A camera mast needs a foot that joins it to a robot's frame and keeps rain out of the deck. Cables run down through the middle and need a 50 mm way. We build 40 a year.

Datum: the top of the 10 mm aluminium mast plate, on the mast's axis.
- **Plate:** 60 mm centre hole, six M8 threads on an 80 mm circle.
- **Deck skin:** plastic, top at z 3.5 to 4, with a 96 mm hole. It must not be clamped. Seal to its top face.
- **Mast tube:** outside 120, bore 114, lower end at z 4.5. It slides on from above, after the foot is bolted down. Six radial M6 screws hold it at z 13.5.

The worst load is a 200 N push at about 900 mm above the plate, 180 N·m, from any side.

Bolted metal to metal, the foot carries the moment and leaves the deck free. All its seats are round, so it is turned from 6061-T6 and anodised.

A 59.6 mm spigot centres it in the plate. The flange is 20 mm thick. Its worst M8 sees 180 / (3 × 0.04) = 1.5 kN. The six M6 threads enter the flange's rim midway between the M8 holes, so they don't meet.

Above the flange a 113.7 mm sleeve, 4.85 mm thick, guides the tube up to z 60. The bolts are reached from inside it.

For the seal, the rim overhangs the deck with a rebate for a 100 × 4 O-ring. The gap is 3.3 mm on a thin deck and 2.8 on a thick one, a squeeze of 18 to 30%. Cables pass a 52 mm bore.

The model, in CadQuery:

```python
"""Mast foot."""

import math
import cadquery as cq

MAST_R = 60
DECK_Z = 602
PITCH = {3: 0.5, 4: 0.7, 5: 0.8, 6: 1, 8: 1.25, 10: 1.5, 12: 1.75, 16: 2}
CLEAR = {3: 3.4, 4: 4.5, 5: 5.5, 6: 6.6, 8: 9, 10: 11}
WALL = 3.5


def tan(degrees):
    return math.tan(math.radians(degrees))


def turned(profile):
    """The solid of a profile (radius, z) about the z axis."""
    return cq.Workplane("XZ").polyline(profile).close().revolve(360, (0, 0, 0), (0, 1, 0))


def tap_drill(d):
    return {8: 6.8, 12: 10.2}.get(d, round(d - PITCH[d], 1))


MAST_Z = DECK_Z - WALL
MAST_HOLE_D = 96
MAST_WALL = 3
FOOT_H = 60
FOOT_FLANGE = 20
FOOT_PILOT = 3
FOOT_SCREW_Z = DECK_Z + 10
FOOT_R = MAST_R - MAST_WALL - 0.15
FOOT_SEAT_R, DECK_RING_R, DECK_RING_GAP = MAST_HOLE_D / 2 - 1.5, 50.3, 3.3  # O-ring 100 x 4
FOOT_OUTSIDE = [(29.3, -FOOT_PILOT), (29.8, 0.5 - FOOT_PILOT), (29.8, 0), (FOOT_SEAT_R - 0.5, 0), (FOOT_SEAT_R, 0.5), (FOOT_SEAT_R, WALL + 0.8), (DECK_RING_R, WALL + 0.8),
                (DECK_RING_R, WALL + DECK_RING_GAP), (FOOT_R, WALL + DECK_RING_GAP), (FOOT_R, FOOT_H - 3), (FOOT_R - 1, FOOT_H)]
FOOT_INSIDE = [(27, -FOOT_PILOT), (26, 1 - FOOT_PILOT), (26, FOOT_FLANGE - 2), (28, FOOT_FLANGE), (52, FOOT_FLANGE), (52, FOOT_H - 1), (53, FOOT_H)]


def screw_hole(d, depth):
    """What the drill and tap take out, inward along x from the outside of the foot."""
    core, deep = tap_drill(d) / 2, depth + 3 * PITCH[d]
    return (
        cq.Workplane("XY", origin=(0, 0, FOOT_SCREW_Z - MAST_Z))
        .polyline([(FOOT_R, 0), (FOOT_R, d / 2), (FOOT_R - depth, d / 2), (FOOT_R - depth, core),
                   (FOOT_R - deep, core), (FOOT_R - deep - core / tan(59), 0)])
        .close()
        .revolve(360, (0, 0, 0), (1, 0, 0))
    )


mast_bolts = cq.Workplane("XY").polarArray(40, 0, 360, 6).circle(CLEAR[8] / 2).extrude(FOOT_FLANGE)

part = turned(FOOT_OUTSIDE + FOOT_INSIDE[::-1]).cut(mast_bolts)

screw = screw_hole(6, 15)
for k in range(6):
    part = part.cut(screw.rotate((0, 0, 0), (0, 0, 1), 30 + 60 * k))

result = part
```
